Design the outer wall of a chain case on a skid-steered carrier; 200 a year. Coordinates are forward from mid-wheelbase and up from the ground, in mm.

- It hangs from a rail whose underside is at 313.
- It carries three bearing units with 108 mm square flanges and M10 bolts on an 83 mm square, at (-445, 250), (0, 250) and (445, 250).
- The end axles, with a 38 mm spacer at the plate, are lifted in from below, sprockets fitted.
- The middle shaft enters from outside with an 85 mm sprocket. Four gearbox screws on a 100 mm circle behind it, above, below, ahead and behind, need a straight driver.
- Idler pins with M10 bolts at ±222.5 adjust from 258 to 301 high.
- A belly pan's inner face lies at 173 from -490 to 490, then rises to (-555, 283) and (665, 323). Its bends have a 4 mm inner radius. It takes M6 screws at ±90 and ±180, 189 high.
- Bearing load: 5.3 kN upward in a jolt, at an end axle, 18 mm outside the plate's outer face.

All these openings lie in one plane, so I laser-cut a flat plate of 5 mm S235 and weld its top edge under the rail.

The axles set the main shape. Slots 42 mm wide, open at the bottom, pass the 38 mm spacer with 2 mm on each side. The middle has a 90 mm hole for the 85 mm sprocket, with four arms that let a driver reach the gearbox screws.

The idler slots are 11 mm wide, and their top ends leave 6.5 mm of plate below the rail. The lower edge stops at 177 mm to clear the pan's bend, and its ends follow the ramps. The M6 holes for the pan are tapped straight into the plate.

One bearing's 5.3 kN over four M10 bolts in 5 mm plate presses with only 5,300 / (4 x 10 x 5) = 27 MPa.

Bending is worse. The load runs 18 mm outside the plate, so 20.5 mm from its middle, and across the flange's 108 mm it would bend a bare plate below the rail with 5,300 x 20.5 / (108 x 5² / 6) = 241 MPa. S235 yields at 235 MPa, so each end bearing has two ribs of 5 mm plate, 30 x 30 mm, welded into the corner between the plate's inner face and the rail's underside, 62 mm ahead of and behind the axle. They bring the bending down to 5,300 x 20.5 / (2 x 5 x 30² / 6) = 72 MPa. The same cut plate serves both sides of the carrier, but the ribs make it left- or right-handed: the left wall has them on the other face.

The model, in OpenSCAD, shows the right-hand wall:

```openscad
// Outer chain plate.

$fn = 96;

BOTH = [1, -1];  // ahead and behind, or above and below
RAIL = 40;
BAR = 30;
PLATE = 5;
BEND_R = 4;
CLEAR = 11;  // M10 clearance holes
TYRE_D = 500;
WHEELBASE = 890;
AXLE_Z = TYRE_D / 2;
AXLE_Y = WHEELBASE / 2;
REAR = -600;
FRONT = 700;
TOP_Z = 565;
DECK_Z = 353;
UNDER_Z = DECK_Z - BAR;
APRON_Y = REAR - 4;
APRON_H = 70;
APRON_FOOT = 45;
PAN_Z = 173;
PAN_FLAT = 490;
PAN_GAP = 1;
PAN_LINE = [
    [REAR + 2, DECK_Z - APRON_H],
    [APRON_Y + APRON_FOOT + 4, DECK_Z - APRON_H],
    [-PAN_FLAT, PAN_Z],
    [PAN_FLAT, PAN_Z],
    [FRONT - BAR - 5, UNDER_Z],
    [FRONT, UNDER_Z]
];  // [forward, up] along the belly pan's inner face
PAN_SCREW_Y = [-180, -90, 90, 180];  // between the tyres
PAN_SCREW_Z = 189;
PAN_SCREW_D = 6;
OUTER_Y = [REAR + 5, 640];
AXLE_SLOT_W = 42;  // the axles go in from below with their sprockets on, the drive shafts from outside
SPROCKET_HOLE_D = 90;
IDLER_Y = AXLE_Y / 2;
IDLER_SLOT = [258, 301];
UNIT_BOLTS = 83;
GEARBOX_PCD = 100;
RIB = 30;     // ribs under the rail: their side,
RIB_AT = 62;  // and their distance ahead of and behind an end axle

module slot(from, to, width) {
    hull()
        for (p = [from, to])
            translate(p) circle(d = width);
}

module unit_bolts() {
    for (x = BOTH, y = BOTH)
        translate([x, y] * UNIT_BOLTS / 2) circle(d = CLEAR);
}

// A wall of the chain case, whose lower edge backs the belly pan. Own x points forward, own y up from the ground.
module chain_plate(low, top, rear, front) {
    difference() {
        intersection() {
            offset(delta = -PAN_GAP)
                polygon(concat(PAN_LINE, [[FRONT, TOP_Z], [PAN_LINE[0][0], TOP_Z]]));
            translate([rear, low]) square([front - rear, top - low]);
        }
        for (k = BOTH) {
            slot([k * AXLE_Y, 0], [k * AXLE_Y, AXLE_Z], AXLE_SLOT_W);
            translate([k * AXLE_Y, AXLE_Z]) unit_bolts();
            slot([k * IDLER_Y, IDLER_SLOT[0]], [k * IDLER_Y, IDLER_SLOT[1]], CLEAR);
        }
    }
}

module gearbox_holes() {
    circle(d = SPROCKET_HOLE_D);
    for (turn = [0, 90])  // a straight driver reaches the gearbox's screws
        rotate(turn) slot([-GEARBOX_PCD / 2, 0], [GEARBOX_PCD / 2, 0], CLEAR);
    unit_bolts();
}

union() {
    linear_extrude(PLATE)
        difference() {
            chain_plate(PAN_Z + BEND_R, DECK_Z - RAIL, OUTER_Y[0], OUTER_Y[1]);
            translate([0, AXLE_Z]) gearbox_holes();
            for (y = PAN_SCREW_Y)  // tapped M6
                translate([y, PAN_SCREW_Z]) circle(d = PAN_SCREW_D);
        }

    // ribs on the right-hand wall's inner face, welded to the rail's underside too
    for (k = BOTH, j = BOTH)
        translate([k * AXLE_Y + j * RIB_AT - PLATE / 2, DECK_Z - RAIL - RIB, -RIB])
            cube([PLATE, RIB, RIB + PLATE]);
}
```
